One of two long side members in the welded frame of a 4.65 t (laden) driverless carrier. Datum: the beam's centre; x along, y toward the vehicle's middle, z up.

- Fits between two end beams whose faces are 2,440 mm apart.
- Castor pads lie against its underside and cover sheets on its top, 200 mm apart. Width up to 110 mm.
- Cross members and plates are welded to its inner face.
- Equipment trays screw to the outer face with M6 at x ±162 and ±932, z −66 and +68.
- Cover sheets screw to the top with M6 at x ±340, ±520 and ±930, y +19.
- Castor screws, M12 with 18 mm heads, must be dropped in and tightened from above at x ±1,200, y −17.5.
- Worst load: the vehicle rocks on two diagonal castors, which twists the frame and bends the beam's ends with 12 kN m.
- 120 a year.

Twist is the hard case, and an open channel would give way to it, so I take a closed tube: 200 × 100 × 6 in S355, sawn to 2,440 mm. Flat sides also give the cross members a plain face to weld to.

The weakest section is near the ends, where the castor access holes cut both flanges. About 145 cm³ of section modulus is left there, so 12 kN m gives 83 MPa, well under the 355 MPa yield.

The access holes are 22 mm, through top and bottom, so an 18 mm screw head and its key pass straight down. The 6 mm wall takes six turns of an M6 thread, so trays and covers screw into the tube itself: eight holes in the outer wall and six in the top. They are drilled and tapped after the frame is welded, so that weld shrinkage does not shift them.

The part in build123d (millimetres):

```python
"""Main beam."""

from build123d import *

FRAME_TOP = 428
POD_X = 1270
POD_Y = 660
DOOR_FROM = 128
DOOR_TO = 966
HATCH_SCREW_X = (340, 520, 930)
HATCH_SCREW_Y = 571
BAY_X = (DOOR_FROM + DOOR_TO) / 2
BEAM_WIDTH, BEAM_DEPTH, BEAM_WALL = 100, 200, 6  # EN 10219 tube
BEAM_Y = 590
ACCESS_HOLE = 22
BEAM_Z = FRAME_TOP - BEAM_DEPTH / 2
END_BEAM_IN = POD_X - BEAM_WIDTH / 2
CASTOR_BOLTS = (140, 105)
TRAY_SCREW_X, TRAY_SCREW_Z = 385, (262, 396)
CUT = Mode.SUBTRACT


def both(half):
    return -half, half


def rounds(d, span, at=((0, 0),), on=Plane.XY, mode=Mode.ADD):
    """Cylinders square to a plane, between two heights above it."""
    with Locations(*[on.location * Pos(u, v, sum(span) / 2) for u, v in at]):
        Cylinder(d / 2, abs(span[1] - span[0]), mode=mode)


def holes(d, span, at=((0, 0),), on=Plane.XY):
    rounds(d, span, at, on, CUT)


def tube(width, depth, wall, length):
    """Cold-formed rectangular tube along x."""
    with BuildSketch(Plane.YZ) as section:
        RectangleRounded(width, depth, 2 * wall)
        RectangleRounded(width - 2 * wall, depth - 2 * wall, wall, mode=CUT)
    extrude(section.sketch, length / 2, both=True)


TRAY_POSTS = [(bay + x, z - BEAM_Z) for bay in both(BAY_X) for x in both(TRAY_SCREW_X) for z in TRAY_SCREW_Z]
CASTOR_ACCESS = [(x, BEAM_Y - POD_Y + CASTOR_BOLTS[1] / 2) for x in both(POD_X - CASTOR_BOLTS[0] / 2)]  # the way to a castor's inner bolt
MAIN_BEAM_SCREWS = [(x, BEAM_Y - HATCH_SCREW_Y) for far in HATCH_SCREW_X for x in both(far)]

with BuildPart() as beam:
    tube(BEAM_WIDTH, BEAM_DEPTH, BEAM_WALL, 2 * END_BEAM_IN)
    holes(6, (0, BEAM_WIDTH), TRAY_POSTS, Plane.XZ)
    holes(6, (0, BEAM_DEPTH), MAIN_BEAM_SCREWS)
    holes(ACCESS_HOLE, both(BEAM_DEPTH), CASTOR_ACCESS)

result = beam.part
```
